Three nested compression springs push on this piston, and it pulls a rod that helps a robot's arm up. Heights count forward from the outer spring's seat. The springs measure 284, 228 and 182 mm outside, with wire of 24, 19 and 16 mm; with the arm upright their far ends stand on seats 503, 509 and 515 mm ahead, and all three are to be equally long in place. At full stroke they push with 14.8, 9.3 and 7.0 kN. The rod's 38.1 mm shoulder bears at 50 mm, and its M24x2 end reaches 60 mm back from there, with a castle nut 36 mm across flats and 27 mm high. A 5 x 40 mm spring pin, pressed in from the side 1 mm behind the datum, locks the nut. The housing's bore is 296 mm, left as cast. Its lid comes to 17 mm behind the datum. Production is 400 a year.

Equal springs on stepped far seats need the same steps here, at 0, 6 and 12 mm. Each step also centres a spring: the shoulders of 234, 188 and 148 mm stand 1 mm inside the coils all round.

The lid leaves only 17 mm behind the seat, so the nut can't hang out at the back. The back is dished, the nut seats 22 mm ahead of the datum, and its end stays 9 mm inside the back face. The hub between nut and rod shoulder is 28 mm thick.

A sand casting in ductile iron gives dish and steps without turning them from a 290 mm blank. Only the back, the rod's face, the nut's seat and the 24.5 mm hole are machined. The spring seats stay as cast. The rim is 287 mm, 4.5 mm clear of the rough bore, because the rod does the guiding.

The iron is thickest round the hub, where the springs bend it most.

CAD program (CadQuery, mm):

```python
"""Piston."""

import cadquery as cq

STOCK = 3  # left on cast faces that are machined; the nut's seat has 2
CAN_D = 316
PISTON_D = 287  # stands well clear of the cored bore
PISTON_BACK = -14
PISTON_HUB = (22, 50)
SPRING_STEPS = (0, 6, 12)
SPRINGS = {"Outer spring": (284, 24, 7), "Inner spring": (228, 19, 9.25), "Core spring": (182, 16, 11.5)}  # outside, wire, coils


def turned(profile):
    """A half section (diameter, level) or (diameter, level, radius), revolved."""
    points = [(d / 2, level) for d, level, *_ in profile]
    half = cq.Sketch().polygon(points + points[:1])
    for d, level, radius in (c for c in profile if len(c) == 3):
        half = half.reset().vertices(cq.selectors.NearestToPointSelector((d / 2, level, 0))).fillet(radius)
    return cq.Workplane("XZ").placeSketch(half.reset()).revolve(360, (0, 0, 0), (0, 1, 0))


def piston_casting():
    """z = 0 is the outer spring's seat; each spring has a step to centre it."""
    rim, (floor, top) = PISTON_D, PISTON_HUB
    (outer, inner, core), (_, low, high) = (d - 2 * wire - 2 for d, wire, _ in SPRINGS.values()), SPRING_STEPS
    return turned([(0, floor - 2), (90, floor - 2, 10), (164, PISTON_BACK - STOCK), (rim, PISTON_BACK - STOCK), (rim - 1, 0, 2), (outer, 0), (outer - 2, low, 2), (inner, low),
                   (inner - 2, high, 2), (core, high), (core - 2, high + 8, 4), (90, top + STOCK), (0, top + STOCK)])


rod_face = cq.Workplane("XY", origin=(0, 0, PISTON_HUB[1])).circle(60).extrude(STOCK + 1)
back = cq.Workplane("XY", origin=(0, 0, PISTON_BACK)).circle(CAN_D / 2).extrude(-(STOCK + 1))
screw_hole = cq.Workplane("XY", origin=(0, 0, PISTON_HUB[0])).circle(24.5 / 2).extrude(29)
nut_seat = cq.Workplane("XY", origin=(0, 0, PISTON_HUB[0])).circle(48 / 2).extrude(-3)

result = piston_casting().cut(rod_face).cut(back).cut(screw_hole).cut(nut_seat)
```
